Each arm of a multirotor forks in two, and this part carries one motor out from the fork. Measure along its axis from the fork's centre.

Two split clamps hold it at 38 and 74 mm, and a third, at 345 mm, carries the motor. All are 12 mm wide and bored for 22.2 mm. In the top and bottom of each bore stands a pip, 2.9 mm across and 0.9 mm high, which must lock the part against sliding and twisting. The motor lifts with up to 20 N. Three wires of 2.4 mm must pass from end to end, and need the first 20 mm from the fork's centre free to turn in. It flies in chemical mist, and mass at this radius hurts most. We need 2,400 a year.

Wires inside and clamps outside call for a round tube: 6061-T6, 22.225 mm outside, sawn to 325 mm. It runs from 28 to 353 mm, so it stands 4 mm proud of the first clamp and 2 mm proud of the last.

The wall is only 0.7 mm. The worst place is the clamp at 74 mm, where 20 N on a lever of 271 mm gives 5,420 N mm. With the pip holes taken out of top and bottom, the section modulus is about 202 mm³, so the stress is 27 MPa. The tip rises about 0.7 mm. This load doesn't need a heavier wall.

Holes of 3.1 mm go through both walls at 10, 46 and 317 mm from the inner end, drilled in one jig so that the pips agree. Black anodising follows.

CAD program (CadQuery, mm):

```python
"""Branch tube, along x from its inner end, which lies 28 mm out from the fork's centre; z is up."""

import cadquery as cq

TUBE_D = 22.225
BRANCH_WALL = 0.7
BRANCH_START, BRANCH_LENGTH, OUTER_MOTOR = 28, 325, 345  # from the middle of the fork
FORK_BRANCH_CLAMPS = (38, 74)
PIP_HOLE = 3.1

BRANCH_HOLES = [s - BRANCH_START for s in (*FORK_BRANCH_CLAMPS, OUTER_MOTOR)]

pipe = (
    cq.Workplane("YZ")
    .circle(TUBE_D / 2)
    .circle(TUBE_D / 2 - BRANCH_WALL)
    .extrude(BRANCH_LENGTH)
)

holes = (
    cq.Workplane("XY")
    .pushPoints([(x, 0) for x in BRANCH_HOLES])
    .circle(PIP_HOLE / 2)
    .extrude(TUBE_D, both=True)
)

result = pipe.cut(holes)
```
